Foam leaves a hand-held lance through this piece, which spreads it into a flat fan for washing vehicles. It also closes the foam chamber and keeps a mesh pad in place. Distances are from the chamber's end face.

- Chamber: glass-filled polypropylene, 34 mm outside. Its mouth is 28 mm in diameter for 3.5 mm, then M27 x 2 to a depth of 15 mm.
- Mesh pad: 23 mm in diameter; its outer end lies 12 mm deep and must be held there, with its middle left open to the flow.
- Up to 8 bar, sealed at the mouth.
- A wet hand must be able to unscrew it, because the mesh is washed often.
- Flow: about 2.5 L/min of solution with air.
- Mild cleaners; it gets dropped on concrete.
- Output: 1,500 a year.

I make it in brass: it survives a fall, cuts cleanly and turns easily in the plastic thread. Everything but the slit is turned from bar.

The threaded foot reaches 12 mm in, so its rim holds the mesh, while a 20 mm cup leaves the mesh's middle open. Next to the shoulder a 24 mm neck carries a 24 x 2.5 O-ring, which seals in the 28 mm mouth. At 8 bar that seal pushes with 490 N. About four turns of M27 x 2 carry it at under 1 MPa of shear in the plastic, and few turns make it quick to open. A 6 mm knurled rim, flush with the chamber's 34 mm, gives the hand its hold.

From the cup a 4 mm hole runs forward and ends blind, just short of the tip. A saw cut 1.2 mm wide and 4 mm deep across the nose breaks into its end, and foam leaving through that slit spreads into a fan.

CAD program (FreeCAD, mm):

```python
"""Nozzle."""

from math import radians, tan

import FreeCAD as App
import Part
from FreeCAD import Vector

M27_D = 27
M27_RING = 24
M27_GROOVE = 3.3
BREAK = 0.5  # chamfer on turned edges
POINT = tan(radians(20)) / 2
FOAM_D = 34
NOZZLE_IN = 12
NOZZLE_RIM = 6
NOSE_D = 12
NOZZLE_L = 18
NOZZLE_CUP, NOZZLE_CUP_L, ORIFICE, ORIFICE_END, SLIT_W, SLIT_DEPTH = 20, 9, 4, 15, 1.2, 4

cup = NOZZLE_CUP_L - NOZZLE_IN
profile = [
    (NOZZLE_CUP / 2, -NOZZLE_IN),
    (M27_D / 2 - 2 * BREAK, -NOZZLE_IN),
    (M27_D / 2, -NOZZLE_IN + 2 * BREAK),
    (M27_D / 2, -M27_GROOVE),
    (M27_RING / 2, -M27_GROOVE),
    (M27_RING / 2, 0),
    (FOAM_D / 2, 0),
    (FOAM_D / 2, NOZZLE_RIM),  # knurled
    (NOSE_D / 2, NOZZLE_L),
    (0, NOZZLE_L),
    (0, ORIFICE_END + POINT * ORIFICE),
    (ORIFICE / 2, ORIFICE_END),
    (ORIFICE / 2, cup + POINT * (NOZZLE_CUP - ORIFICE)),
    (NOZZLE_CUP / 2, cup),
]
slit = Part.makeBox(
    FOAM_D, SLIT_W, 2 * SLIT_DEPTH, Vector(-FOAM_D / 2, -SLIT_W / 2, NOZZLE_L - SLIT_DEPTH)
)

points = [Vector(x, 0, z) for x, z in profile]
face = Part.Face(Part.makePolygon(points + points[:1]))
result = face.revolve(Vector(0, 0, 0), Vector(0, 0, 1), 360).cut(slit)
Part.show(result)
```
